Two USB 3 sockets sit behind the front panel of a server case, and this piece backs them up when somebody pushes a plug in with 35 N.

Work from the midpoint between the sockets. They are at x ±14.2 mm, each with a body 16 x 8 mm that passes through your piece with its cable already attached. Each socket has two ears that bear on the front of your piece, with pilot holes for 2.2 mm tapping screws 10.8 mm either side of the socket's centre. Two posts with M3 threads stand on the panel at x ±31.5 mm, level with the sockets, and your piece is screwed to their ends.

A radiator lies 10.5 mm below the centre line. Hidden, indoors, 3,000 a year.

The cables are fixed to the sockets, so closed holes would mean threading plugs through. I cut two 16.4 mm notches open at one long edge, and the sockets slide in sideways.

That leaves a strip only 4.8 mm high past each notch, and it sets the thickness. With 35 N on one socket, bending there is about 315 N mm. At 2 mm thick the strip has 4.8 × 2² / 6 = 3.2 mm³, so about 98 MPa against some 270. At 1 mm it would be four times that and would yield.

The blank is 72 x 18 mm, which keeps its lower edge 1.5 mm above the radiator, with 2 mm corners. The tapping screws pass through 2.4 mm holes into the sockets' ears, and 3.4 mm holes take the post screws.

It is flat, so it is laser-cut from galvanised DX51D and tumbled to take off the burrs.

The part in OpenSCAD (millimetres):

```openscad
// USB bracket.

$fn = 96;

M3_CLEAR = 3.4;
SIDES = [-1, 1];
// half spacings of ports, bracket screws and socket screws
USB_PORT = 14.2;
USB_SCREW = 31.5;
USB_EAR = 10.8;
USB_BODY = [16, 8];
USB_BRACKET = [72, 18];
USB_T = 2;              // thick enough for a plug's push

linear_extrude(USB_T)
    difference() {
        offset(r = 2) offset(delta = -2)
            square(USB_BRACKET, center = true);

        for (s = SIDES) {
            translate([s * USB_PORT, USB_BODY[1] / 2 + 0.2 - USB_BRACKET[1] / 2])
                square([USB_BODY[0] + 0.4, USB_BRACKET[1]], center = true);

            for (e = SIDES)
                translate([s * USB_PORT + e * USB_EAR, 0])
                    circle(r = 1.2);

            translate([s * USB_SCREW, 0])
                circle(d = M3_CLEAR);
        }
    }
```
